The rear half of a drill chuck's turning sleeve. It carries the front hood, turns the jaw guide and passes the clamping pull through balls to the fixed body. z runs rearward.
- Hood: M44 × 1 internal thread, z = 39.5 to 47.8; 44.5 mm bore to its rear face at z = 51.5; tightened to 80 N·m.
- Guide: 36.07 mm spigot, z = 34.5 to 51, with a 40 mm shoulder at z = 34.5.
- Drive pin in the guide: 4 mm, radial, at z = 37, out to radius 20.9 mm, 43° round from a jaw.
- Body: 35.5 mm flange to z = 56, then a 27.97 mm journal.
- Balls: 25 of 4 mm, on a 32.03 mm circle at z = 58.0, bearing at 58°.
- Fixed collar: face at z = 84; end float 0.1 mm.
- A hook spanner with a pin for 6 mm holes must be able to free a jammed chuck.
- Pull 12 kN; diameter 55 mm at most; 5,000 a year.

A hard ball race and a tough thread are wanted in one piece. I turn it from 16MnCr5 and case-harden it behind the thread only. Both bores and the race are ground together, so that the guide runs true to the body.

The 36.1 mm bore takes the guide's spigot and ends in a quarter-round race of 2.07 mm radius. Behind it a 28 mm bore, about 23 mm long, runs on the journal. The rear face at z = 83.9 leaves the 0.1 mm of float.

The hood screws on over z = 39.5 to 46 and centres on a ground 44.495 mm register. The thinnest ring, at the thread's relief, has 388 mm², so 12 kN adds at most 31 MPa to the stress from tightening. The pin's notch is 4.2 mm wide and ends at z = 39.3, in a plain nose just short of the thread.

The 47.5 mm band has three 6 mm spanner holes at 120°. They are blind, 3.5 mm deep, and leave 2.2 mm of wall over the bore.

The part in OpenSCAD (millimetres):

```openscad
// Shell.

$fn = 192;

FIT = 0.03;  // play of ground fits, off the shaft
ROOM = 0.2;  // between faces that pass each other
EDGE = 0.5;  // chamfers of ends and mouths
FINE_EDGE = 0.3;
HOOD_L = 51.5;
THREAD_D = 44;
THREAD_START = 39.5;
RELIEF_W = 2;
REGISTER_D = 44.5;
REGISTER_Z = 48;
REGISTER_FIT = 0.005;
SHELL_FRONT = 34.5;
SHELL_RELIEF_D = 42.4;  // a plain nose as wide as the relief keeps the notch out of the thread
SHELL_REAR = 83.9;  // 0.1 of end play before the collar
BAND_D = 47.5;
BAND_REAR = 64.5;
NECK_D = 38;
NECK_FRONT = 69;
NECK_EDGE = 0.8;
SPANNER_D = 6;
SPANNER_DEPTH = 3.5;
SPANNER_Z = 58.5;
SPANNER_HOLES = 3;
JOURNAL_D = 28;
SHELL_BORE_D = 36.1;
BODY_RACE_Z = 56;
BALL_D = 4;
RACE_R = 2.07;
RACE_SHIFT = 2 * RACE_R - (SHELL_BORE_D - JOURNAL_D + FIT) / 2;  // radially, between the races' centres
SHELL_RACE_Z = BODY_RACE_Z + 2 * RACE_R - sqrt(pow(2 * RACE_R - BALL_D, 2) - pow(RACE_SHIFT, 2));
PIN_D = 4;
PIN_Z = 37;
NOTCH_W = PIN_D + ROOM;
NOTCH_END_Z = PIN_Z + ROOM;  // in the shell, to the centre of its round end
JAW_ANGLE = 176;
SPANNER_ANGLE = 99;
PIN_ANGLE = SPANNER_ANGLE - JAW_ANGLE + 360 / SPANNER_HOLES;  // between two jaws, in line with a spanner hole

eps = 0.01;
RACE_STEPS = 24;

pilot_r = (REGISTER_D - REGISTER_FIT) / 2;
nose_r = SHELL_RELIEF_D / 2;
bore_r = SHELL_BORE_D / 2;
journal_r = JOURNAL_D / 2;

module section() {
    band_corner = [BAND_D / 2, BAND_REAR];
    taper = [NECK_D / 2, NECK_FRONT] - band_corner;

    polygon(concat(
        [
            [bore_r + EDGE, SHELL_FRONT],
            [nose_r - FINE_EDGE, SHELL_FRONT],
            [nose_r, SHELL_FRONT + FINE_EDGE],
            [nose_r, THREAD_START],
            [THREAD_D / 2, THREAD_START + THREAD_D / 2 - nose_r],
            [THREAD_D / 2, REGISTER_Z - RELIEF_W],
            [nose_r, REGISTER_Z - RELIEF_W],
            [nose_r, REGISTER_Z],
            [pilot_r - FINE_EDGE, REGISTER_Z],
            [pilot_r, REGISTER_Z + FINE_EDGE],
            [pilot_r, HOOD_L],
            [BAND_D / 2, HOOD_L],
            band_corner - [0, EDGE],
            band_corner + EDGE * taper / norm(taper),
            [NECK_D / 2, NECK_FRONT],
            [NECK_D / 2, SHELL_REAR - NECK_EDGE],
            [NECK_D / 2 - NECK_EDGE, SHELL_REAR],
            [journal_r + EDGE, SHELL_REAR],
            [journal_r, SHELL_REAR - EDGE],
            [journal_r, SHELL_RACE_Z + EDGE],
            [journal_r + EDGE, SHELL_RACE_Z]
        ],
        // ball race
        [for (i = [0 : RACE_STEPS])
            let (a = 90 * (1 - i / RACE_STEPS))
            [bore_r - RACE_R + RACE_R * cos(a), SHELL_RACE_Z - RACE_R + RACE_R * sin(a)]],
        [[bore_r, SHELL_FRONT + EDGE]]
    ));
}

module spanner_holes() {
    for (k = [0 : SPANNER_HOLES - 1])
        rotate([0, 0, SPANNER_ANGLE - JAW_ANGLE + k * 360 / SPANNER_HOLES])
            translate([BAND_D / 2 - SPANNER_DEPTH, 0, SPANNER_Z])
                rotate([0, 90, 0])
                    cylinder(d = SPANNER_D, h = SPANNER_DEPTH + eps);
}

module pin_notch() {
    rotate([0, 0, PIN_ANGLE])
        rotate([90, 0, 90])
            linear_extrude(THREAD_D)
                hull()
                    for (z = [SHELL_FRONT, NOTCH_END_Z])
                        translate([0, z])
                            circle(d = NOTCH_W);
}

difference() {
    rotate_extrude()
        section();
    // blind holes for a hook spanner
    spanner_holes();
    // notch for the drive pin
    pin_notch();
}
```
